A robot vacuum's left drive wheel swings on an arm in a chassis well, which this part closes from above. In mm: x left of the robot's centre, y rearward, z above the floor.

- Well rim: z 34, x 102.5–145, y −64–52. Posts with 2.3 holes at (110, 54.5), (136, 54.5), (124, −66.5); the last two carry 4.6 dowels, 1.2 high.
- Hold down the arm's pivot at y −44.2, z 34: journals 28 across at x 102–104.8, 8 across at x 142.5–145.3.
- Tyre 68 × 18, highest at x 115, y 14, z 34. Stop the arm there (its top z 50, x 125–140.6) against 13 N at the axle.
- The arm's horn, x 131–138.6, rises to z 68.6. Stop its rear face at y −42; raised, it leans 28 degrees forward.
- A spring hook at (137.4, 41, 64.5) pulls forward with 13 N.
- Seat a flat switch: 2 mm holes at x 115.75 and 122.25, y −36.7.
- Ceiling: z 72.
- 60,000 a year.

Two levels solve the height. A roof at z 52.6 covers the arm and carries the switch, and only the tyre gets a hood, 35.5 in inside radius for 1.5 of clearance. Its top at 71.4 stays under the ceiling. I mould it in ABS with walls of about 2.

The mould parts at z 34 and follows the half-round saddles that close over the journals with 0.15 of radial play. A block under the roof meets the arm at z 50. A slot in the roof lets the horn through, and its rear end is the lower stop.

The spring never lets go. On a bare post of 3.6 × 3 it would bend the root with 13 × 11.9 = 155 N mm, about 29 MPa, and ABS would creep. A gusset behind the post takes most of that.

The rear dowel gets a round hole and the front one a slot with 0.5 each way, since they stand 122 apart. Two pegs of 1.9 locate the switch.

The part in CadQuery (millimetres):

```python
"""Left wheel cover."""

import math
import cadquery as cq

WALL, THIN = 2.5, 2  # large shells, small housings
DRAFT, LEAN = 1, 0.6  # degrees: low walls, tall walls and posts
BOSS = 6.8
CLEAR = 3.2
LEAD = 0.3  # chamfer at the mouth of a bore
PEG_PLAY = 0.1
DECK_Z = 74.5
TOP_Z = 77
CEILING_Z = DECK_Z - WALL
SWITCH_PINS = 6.5
SWITCH_PRESSED = 5.3  # the long lever's tip: it switches at 7.5 +-1.1, meets its stop at 6.3, and bends for the rest
SWITCH_PEG = 1.9  # two pegs locate it and carry its load; adhesive keeps it on them
TRACK = 230
TYRE_D = 68
TYRE_W = 18
AXLE_Y = 14
AXLE_Z = TYRE_D / 2
WHEEL_MODULE, WHEEL_PINION, WHEEL_TEETH = 0.6, 13, (28, 33, 38, 43)
ARM_L = sum(WHEEL_MODULE * (WHEEL_PINION + z) / 2 for z in WHEEL_TEETH)
PIVOT_Y = AXLE_Y - ARM_L
CASE_X, CASE_R, CASE_H = TRACK / 2 + TYRE_W / 2 + 1, 16, 13.6
JOURNAL_D, STUB_D = 28, 8  # the pivot: round the motor, and on the lid
HORN_W = 4.4
EYE_T = 2.4
WELL_X = (102.5, 145)
WELL_Y = (-64, 52)
ROOF_Z, HOOD_R, HOOD_X = 52.6, 37.4, 127
COVER_SCREWS, COVER_EAR_T = [(110, 54.5), (136, 54.5), (124, -66.5)], 3
COVER_DOWELS, DOWEL_D, DOWEL_H = COVER_SCREWS[1:], 4.6, 1.2  # hollow dowels round two of the screws
COVER_SLOT = 0.5  # the front one lies in a slot, with so much more room toward each end
SPRING_X, SPRING_POST_Y, SPRING_Z = CASE_X + CASE_H - EYE_T / 2, 41, 64.5
DROP_SWITCH_AT = (119, PIVOT_Y + HORN_W / 2 + SWITCH_PRESSED)


def level(z):
    return cq.Workplane("XY", origin=(0, 0, z))


def block(x0, x1, y0, y1, z0, z1, angle=DRAFT, r=0):
    """A drafted block whose outline lies at z0; r rounds its corners."""
    outline = cq.Sketch().rect(x1 - x0, y1 - y0)
    if r:
        outline = outline.vertices().fillet(r)
    middle = ((x0 + x1) / 2, (y0 + y1) / 2, z0)
    return cq.Workplane("XY", origin=middle).placeSketch(outline).extrude(z1 - z0, taper=angle)


def posts(spots, d, z0, z1, angle=DRAFT):
    """Round posts of diameter d at z0."""
    return level(z0).pushPoints(spots).circle(d / 2).extrude(z1 - z0, taper=angle)


def slotted(at, toward, d, play, z0, z1, angle=0):
    """A hole that has play along the line to another spot."""
    heading = math.degrees(math.atan2(toward[1] - at[1], toward[0] - at[0]))
    return level(z0).pushPoints([at]).slot2D(d + 2 * play, d, heading).extrude(z1 - z0, taper=angle)


def dome(r, x0, x1):
    """The upper half of a cylinder round the axle."""
    return (
        cq.Workplane("YZ", origin=(x0, AXLE_Y, AXLE_Z))
        .moveTo(r, 0)
        .threePointArc((0, r), (-r, 0))
        .close()
        .extrude(x1 - x0)
    )


def saddle(d, x0, x1):
    """A seat of the arm's pivot in a wall of its well."""
    return cq.Workplane("YZ", origin=(x0, PIVOT_Y, AXLE_Z)).circle(d / 2 + 0.15).extrude(x1 - x0)


(x0, x1), (y0, y1), (switch_x, switch_y) = WELL_X, WELL_Y, DROP_SWITCH_AT
rear, front = COVER_DOWELS
pins = [(switch_x + side * SWITCH_PINS / 2, switch_y) for side in (1, -1)]
ear_top = AXLE_Z + COVER_EAR_T
dowel_top = AXLE_Z + DOWEL_H + 0.2
dowel_bore = DOWEL_D + PEG_PLAY

cover = block(x0, HOOD_X, y0, y1 + 5, AXLE_Z, TOP_Z, LEAN).intersect(dome(HOOD_R, x0 - 1, x1))
cover = cover.union(block(x0, x1, y0, y1, AXLE_Z, ROOF_Z, LEAN, r=2))
cover = cover.edges(
    cq.selectors.BoxSelector(
        (x0 + 1, AXLE_Y - HOOD_R + 1, ROOF_Z - 0.1),
        (HOOD_X, AXLE_Y + HOOD_R - 1, ROOF_Z + 0.1),
    )
).fillet(THIN / 2)  # the hood's root

rear_ears = (
    level(AXLE_Z)
    .pushPoints([(x, y - 1.5) for x, y in COVER_SCREWS[:2]])
    .slot2D(BOSS + 3, BOSS, 90)
    .extrude(COVER_EAR_T, taper=DRAFT)
)
front_ear = (
    level(AXLE_Z)
    .pushPoints([(front[0], front[1] + (3 - COVER_SLOT) / 2)])
    .slot2D(BOSS + 3 + COVER_SLOT, BOSS, 90)
    .extrude(COVER_EAR_T, taper=DRAFT)
)
cover = cover.union(rear_ears).union(front_ear)

# the spring's rear hook drops over this, and the shell keeps it on
cover = cover.union(
    block(SPRING_X - 1.8, SPRING_X + 1.8, SPRING_POST_Y, SPRING_POST_Y + 3, ROOF_Z, CEILING_Z - 0.4, LEAN)
)
cover = cover.union(
    cq.Workplane("YZ", origin=(SPRING_X - 0.8, 0, 0))
    .polyline([(SPRING_POST_Y + 2, ROOF_Z), (y1 - 1, ROOF_Z), (SPRING_POST_Y + 2, SPRING_Z - 2)])
    .close()
    .extrude(1.6)
)
cover = cover.union(posts(pins, SWITCH_PEG, ROOF_Z, ROOF_Z + 4.5, 0))

cavity = block(x0 + THIN, x1 - THIN, y0 + THIN, y1 - THIN, AXLE_Z, ROOF_Z - THIN, LEAN, r=1.3)
cover = cover.cut(cavity.faces(">Z").edges().fillet(THIN / 2))

hood = (
    block(x0 + THIN, HOOD_X - THIN + 0.2, y0, y1, AXLE_Z, TOP_Z, LEAN)
    .intersect(dome(HOOD_R - 1.9, x0, x1))
    .edges("%ELLIPSE")
    .fillet(THIN / 2)
)
cover = cover.cut(hood)

# the arm's upper stop
cover = cover.union(
    block(CASE_X + 6, CASE_X + CASE_H + THIN, AXLE_Y - 12, AXLE_Y - 4, AXLE_Z + CASE_R, ROOF_Z - THIN, 0)
)
# its rear end stops the horn
cover = cover.cut(
    block(CASE_X + 5.4, CASE_X + CASE_H + 0.6, PIVOT_Y - 16, PIVOT_Y + HORN_W / 2, ROOF_Z - THIN, ROOF_Z, 0)
)
cover = cover.cut(saddle(JOURNAL_D, x0 - 1, x0 + 3)).cut(saddle(STUB_D, x1 - 3, x1 + 1))

cover = cover.cut(posts(COVER_SCREWS[:2], CLEAR, AXLE_Z, ear_top, 0))
cover = cover.cut(posts([rear], dowel_bore, AXLE_Z, dowel_top, 0))
cover = cover.cut(posts([rear], dowel_bore + 2 * LEAD, AXLE_Z, AXLE_Z + LEAD, 45))
cover = cover.cut(slotted(front, rear, CLEAR, COVER_SLOT, AXLE_Z, ear_top))
cover = cover.cut(slotted(front, rear, dowel_bore, COVER_SLOT, AXLE_Z, dowel_top))
cover = cover.cut(slotted(front, rear, dowel_bore + 2 * LEAD, COVER_SLOT, AXLE_Z, AXLE_Z + LEAD, 45))

# room for the heads
cover = cover.cut(posts(COVER_SCREWS[:2], 5.9, ear_top, ROOF_Z, -LEAN))
cover = cover.cut(slotted(front, rear, 5.9, COVER_SLOT / 2, ear_top, ROOF_Z, -LEAN))

result = cover
```
